Design the coupling between a vane rotor and the gripper shaft it turns; it also pushes the balls that end the swing. Datum: rotor-side face z 0, axis, +x midway between the balls.

- Rotor nose Ø11, flats 6.95 apart and parallel to x; it must stay free axially. 2.7 N m. The nose ends at z 5.5, and a Ø6 pilot goes on to z 9.8, in a hole in the cap named below.
- Balls Ø6.5, centres at radius 21, z 2.8, at ±48° when pushed. The race is 6.7 wide; this part forms its inner wall. Outer wall: radius 24.35.
- Ball force: 170 N in normal braking, 400 N at worst.
- Gripper shaft Ø30 ends at z 6.3. A cap in it has its face at z 6.1 and must be held in.
- Shaft bearing's inner ring at z 11.3, to be clamped.
- Shaft threads: four M2.5 at radius 12.75, 45° from the axes; Ø2.5 dowel at 180°, same radius.
- 500 a year.

A ball on a flat face would dent it, so the lug's ends are hollowed to a 6 mm radius for the 3.25 mm ball. I estimate 2.8 GPa in normal braking and 3.7 at the worst force, against 4.2 for bearing steel. That calls for a hard skin on a tough core: 16MnCr5, milled, case hardened and ground.

The hub is Ø35.3, which makes it the inner wall of the race. The lug reaches a radius of 23.8 and clears the outer wall by 0.55 mm. Its roots have 2.1 mm radii.

The rotor enters a slot of 13 × 7. It has 0.05 mm of play across the flats and 0.9 mm the other way, where its corners meet the slot's 2.1 mm radii. Its pilot passes through the slot and centres it in the cap, and the play lets it tilt, so it drives without forcing the two shafts into line.

A recess of Ø30.04 centres the disc on the shaft. Its floor holds the cap, while the rim clamps the bearing. The four screw heads are sunk 2.7 mm, so they stay below the face.

CAD program (CadQuery, mm):

```python
"""Stop disc. Couples the rotor to the gripper shaft (the sleeve), and clamps the shaft's rear bearing on it; its lug, along +X, pushes the balls.

A size that ends in _AT is a station along the product's axis; z 0 lies at DISC_AT.
"""

from math import cos, radians, sin
import cadquery as cq


class Drilling:
    """A drilled hole; depths count from its mouth."""

    def __init__(
        self,
        d,
        depth,
        ream=0,
        length=0,  # of the reamed part
        seat=(),  # counterbore: diameter, depth
        mouth=0,  # chamfer
    ):
        self.d, self.depth = d, depth
        self.ream, self.length = ream, length
        self.seat, self.mouth = seat, mouth


RUN = 0.04
LEAD = 0.5
BREAK = 0.3
CLAMP_GAP = 0.2  # left open beside a clamped face, so that this alone bears
QUENCH_R = 0.5  # root radius on hardened pieces
SIDE = 64


def polar(r, angle):
    return r * cos(radians(angle)), r * sin(radians(angle))


DRIVE_FLATS = 7
TRACK_R = 21
BALL_D, BALL_ANGLE, RACE_W = 6.5, 48, 6.7  # the angle counts from the lug's middle
LUG_HOLLOW_R = 6
DISC_D, DISC_AT = 2 * TRACK_R - RACE_W, 52.2
REAR_BEARING_AT = 63.5
DISC_L = REAR_BEARING_AT - DISC_AT
LUG_R, LUG_L, LUG_ROOT_R = 23.8, 5.5, 2.1
DRIVE_SLOT_L, DRIVE_SLOT_R = 13, 2.1
DISC_SCREW_R, DISC_DOWEL_D = 12.75, 2.5
DISC_SCREWS, DISC_DOWEL_ANGLE = [45, 135, 225, 315], 180  # from the lug
DISC_SEAT = Drilling(2.7, 7, seat=(4.8, 2.7))
DISC_DOWEL_HOLE = Drilling(2.3, 4.8, ream=DISC_DOWEL_D + RUN / 2, length=4.2, mouth=0.15)
REAR_BEARING = (30, 42, 7)
SLEEVE_AT = 58.5
CAP_AT = SLEEVE_AT - CLAMP_GAP
DISC_FLOOR = CAP_AT - DISC_AT


def stop_disc_outline():
    """A hub with a sector along +X, whose ends are hollowed for the balls."""
    hollow = (
        cq.Workplane("XY")
        .transformed(rotate=(0, 0, BALL_ANGLE))
        .moveTo(TRACK_R, LUG_HOLLOW_R - BALL_D / 2)
        .circle(LUG_HOLLOW_R)
        .extrude(DISC_L)
    )
    return (
        cq.Workplane("XY")
        .polyline([(0, 0), polar(SIDE, -BALL_ANGLE), polar(SIDE, BALL_ANGLE)])
        .close()
        .extrude(DISC_L)
        .intersect(cq.Workplane("XY").circle(LUG_R).extrude(DISC_L))
        .cut(hollow)
        .cut(hollow.mirror("XZ"))
        .union(cq.Workplane("XY").circle(DISC_D / 2).extrude(DISC_L))
        .edges("|Z").edges("<X").fillet(LUG_ROOT_R)
        .edges("|Z").edges(">Y or <Y").fillet(QUENCH_R)
    )


blank = (
    cq.Workplane("XZ")
    .moveTo(0, 0)
    .lineTo(LUG_R + 0.5, 0)
    .lineTo(LUG_R + 0.5, LUG_L)
    .lineTo(DISC_D / 2 + QUENCH_R, LUG_L)
    .tangentArcPoint((-QUENCH_R, QUENCH_R))
    .lineTo(DISC_D / 2, DISC_L - BREAK)
    .lineTo(DISC_D / 2 - BREAK, DISC_L)
    .lineTo(0, DISC_L)
    .close()
    .revolve(360, (0, 0), (0, 1))
)

bore_r = (REAR_BEARING[0] + RUN) / 2
bearing_seat = (
    cq.Workplane("XZ")
    .moveTo(0, DISC_FLOOR)
    .lineTo(bore_r - QUENCH_R, DISC_FLOOR)
    .tangentArcPoint((QUENCH_R, QUENCH_R))
    .lineTo(bore_r, DISC_L - BREAK)
    .lineTo(bore_r + BREAK, DISC_L)
    .lineTo(0, DISC_L)
    .close()
    .revolve(360, (0, 0), (0, 1))
)

drive_slot = (
    cq.Workplane("XY")
    .rect(DRIVE_SLOT_L, DRIVE_FLATS)
    .extrude(DISC_L)
    .edges("|Z")
    .fillet(DRIVE_SLOT_R)
)

hole = DISC_DOWEL_HOLE
dowel_hole = (
    cq.Workplane("XZ", origin=(*polar(DISC_SCREW_R, DISC_DOWEL_ANGLE), DISC_FLOOR))
    .polyline([
        (0, 0),
        (hole.ream / 2 + hole.mouth, 0),
        (hole.ream / 2, -hole.mouth),
        (hole.ream / 2, -hole.length),
        (hole.d / 2, -hole.length),
        (hole.d / 2, -hole.depth),
        (0, -hole.depth - 0.3 * hole.d),
    ])
    .close()
    .revolve(360, (0, 0), (0, 1))
)

disc = (
    stop_disc_outline()
    .intersect(blank)
    .cut(bearing_seat)
    .cut(drive_slot)
    .faces("<Z")
    .edges(cq.selectors.BoxSelector(
        (-DRIVE_SLOT_L, -DRIVE_FLATS, -1), (DRIVE_SLOT_L, DRIVE_FLATS, 1), boundingbox=True
    ))
    .chamfer(LEAD)
    .faces("<Z")
    .workplane(origin=(0, 0, 0))
    .pushPoints([polar(DISC_SCREW_R, a) for a in DISC_SCREWS])
    .cboreHole(DISC_SEAT.d, *DISC_SEAT.seat, DISC_SEAT.depth)
    .cut(dowel_hole)
)

result = disc
```
